- Job: keeps an actuator's ball in its seat on a moving digit of a hand exoskeleton, and comes off when the actuator is changed.
- Datum: the ball's centre. The seat's flat top is y = 0, and x points away from the actuator.
- Ball: brass, 4.94 mm. Its lower half lies in the seat. The neck always stays below y = 0.
- Seat: flat from x = −4.2 to 9.0, where a step rises 7 mm. One M2.5 thread at x = 5.5.
- The whole head passes between walls 9.6 mm apart.
- Overhead, on the four fingers: the 5.6 mm eye of a link, near x = 1. It comes down to 3.9 mm above the flat at the end of travel, and to 3.37 mm at the hard stop, 0.7° further.
- Push on the ball: 22 N, from 31° to 92° above the flat, so at the end of travel all of it lifts the cap.
- Quantity: 750 a year.

The full 22 N tries to lift this piece at the end of travel, and only one screw holds it. The cap pries about its far edge: 22 × 8.95 / (8.95 − 5.5) = 57 N on the screw, easy for M2.5.

That edge lies 0.05 mm from the seat's step. The step keeps the cap from turning about its single screw, so no dowel is needed.

I mill it from 7075-T6 and hard anodise it, as the brass ball rubs in it at every stroke. The hollow is half of a 5 mm sphere, 0.06 mm over the ball. The hard stop sets the height: a cap 3.5 mm high would keep 1 mm of metal above the ball, but overlap the link's eye by 0.13 mm there. At 3.2 mm, 0.7 mm of metal remains above the ball, with 0.17 mm of air under the eye. The width is 9.2 mm, for 0.2 mm at each wall. The screw head sinks into a 5.6 mm countersink, and the top rear edge is rounded to 3 mm.

The part in OpenSCAD (millimetres):

```openscad
// Ball cap. Origin in the ball's centre.

$fn = 96;

FOLLOWER_W = 9.2;
BALL_D = 5;
HEAD_R = 4.2;
CAP_END = 9;
CAP_H = 3.2;  // clears the link's eye by 0.17 at the hard stop
CAP_SCREW_X = 5.5;

SCREW_HOLE_R = 1.35;
SCREW_HEAD_R = 2.8;
eps = 0.01;


// Points of a quarter circle, counter-clockwise from angle start.
function quarter(centre, r, start) =
    let (n = $fn / 4)
    [for (i = [0:n]) centre + r * [cos(start + 90 * i / n), sin(start + 90 * i / n)]];


module cap_side() {
    end = CAP_END - 0.05;
    polygon(concat(
        [[-HEAD_R, 0], [end, 0]],
        quarter([end - 0.5, CAP_H - 0.5], 0.5, 0),
        quarter([-HEAD_R + 3, CAP_H - 3], 3, 90)
    ));
}


// Through hole with a 90 degree countersink, down from z = 0.
module countersunk_hole(r, head_r, depth) {
    rotate_extrude()
        polygon([
            [0, -depth - eps],
            [r, -depth - eps],
            [r, r - head_r],
            [head_r + eps, eps],
            [0, eps]
        ]);
}


difference() {
    linear_extrude(FOLLOWER_W, center = true)
        cap_side();
    sphere(d = BALL_D);
    translate([CAP_SCREW_X, CAP_H, 0])
        rotate([-90, 0, 0])
            countersunk_hole(SCREW_HOLE_R, SCREW_HEAD_R, CAP_H);
}
```
